The mixer's rotor hangs on this shaft, which must draw out forwards through its bearings so that the rotor can be lifted from the trough. Positions are from mid-trough, front negative. Two bearings of 30 mm bore are centred at -362 and +362, their inner rings reaching 378. In each ring an M6 set screw, in line with the shaft's keyway, grips the shaft, at -344 and +344. A gear hub with 30 mm bore and an 8 mm keyway sits from -440 to -390, and the rotor's two bushes have 30.3 mm bores. An M10 bolt at -240 passes through rotor and shaft. The gear puts in 110 N m and pushes sideways with 743 N at -425. The guard's face is at -451, and the belt cover's fixed back plate, at 387, lies partly behind the shaft's rear end. One per machine, 300 a year.

Drawing out forwards rules out shoulders, collars and welded parts, so the shaft is one diameter from end to end: 30 mm bright C45 bar, tolerance h9, which needs no turning except 2 mm chamfers to lead it through bearings and bushes. It runs from -442 to +385, 827 mm, just past the gear hub and the rear bearing.

The cross hole, 10.5 mm for the M10 bolt, is the weak section. It lowers the polar moment from 79,500 to 53,000 mm⁴, so 110 N m gives 110,000 x 15 / 53,000 = 31 MPa in shear. At the front bearing the gear's push bends the full section to 743 x 63 x 32 / (π x 30³) = 18 MPa.

The keyway is 40 mm long and 4 deep with round ends, closed at both ends so the key can't creep out. It lies in line with the cross hole, so both are milled in one set-up. The shaft is oiled, not painted, because it has to slide.

Under the bearings' set screws the shaft has flats. On the full 30 mm diameter the screws' points would raise burrs, which would jam in the rings when the shaft is drawn out. A flat 0.5 mm deep and 12 mm long at -344 and another at +344 keep the burrs below that diameter. They are milled in line with the keyway in the same set-up.

The model, in FreeCAD:

```python
"""Main shaft."""

import FreeCAD as App
import Part
from FreeCAD import Vector

MAIN = dict(bore=30)
MAIN_Y, LEAD_IN = (-442, 385), 2
CROSS_HOLE, CROSS_Y = 10.5, -240  # one M10 bolt drives the rotor, which fits one way round only
KEY = {30: (8, 7, 40, 4, 3.3), 20: (6, 6, 32, 3.5, 2.8), 19: (6, 6, 32, 3.5, 2.8)}  # DIN 6885 A: width, height, length, depth in shaft and in hub
MAIN_KEY_Y = -413
FLAT_DEPTH, FLAT_L, FLATS_Y = 0.5, 12, (-344, 344)  # under the bearings' set screws, whose burrs would jam in the rings


def key_seat(shaft, d, z):
    """Cuts a keyway into the shaft that is being built."""
    width, _, length, depth, _ = KEY[d]
    x, r = d / 2 - depth, width / 2
    low, high = z - length / 2 + r, z + length / 2 - r
    outline = Part.Wire([
        Part.LineSegment(Vector(x, r, low), Vector(x, r, high)).toShape(),
        Part.Arc(Vector(x, r, high), Vector(x, 0, high + r), Vector(x, -r, high)).toShape(),
        Part.LineSegment(Vector(x, -r, high), Vector(x, -r, low)).toShape(),
        Part.Arc(Vector(x, -r, low), Vector(x, 0, low - r), Vector(x, r, low)).toShape(),
    ])
    slot = Part.Face(outline).extrude(Vector(d, 0, 0))
    return shaft.cut(slot)


def bright_bar(d, ends):
    bar = Part.makeCylinder(d / 2, ends[1] - ends[0], Vector(0, 0, ends[0]))
    rims = [e for e in bar.Edges if isinstance(e.Curve, Part.Circle)]
    return bar.makeChamfer(LEAD_IN, rims)


shaft = bright_bar(MAIN["bore"], MAIN_Y)
shaft = key_seat(shaft, MAIN["bore"], MAIN_KEY_Y)
cross_hole = Part.makeCylinder(
    CROSS_HOLE / 2, 2 * MAIN["bore"], Vector(-MAIN["bore"], 0, CROSS_Y), Vector(1, 0, 0)
)

flats = [
    Part.makeBox(
        MAIN["bore"], MAIN["bore"], FLAT_L,
        Vector(MAIN["bore"] / 2 - FLAT_DEPTH, -MAIN["bore"] / 2, y - FLAT_L / 2),
    )
    for y in FLATS_Y
]

result = shaft.cut([cross_hole] + flats).removeSplitter()
Part.show(result)
```
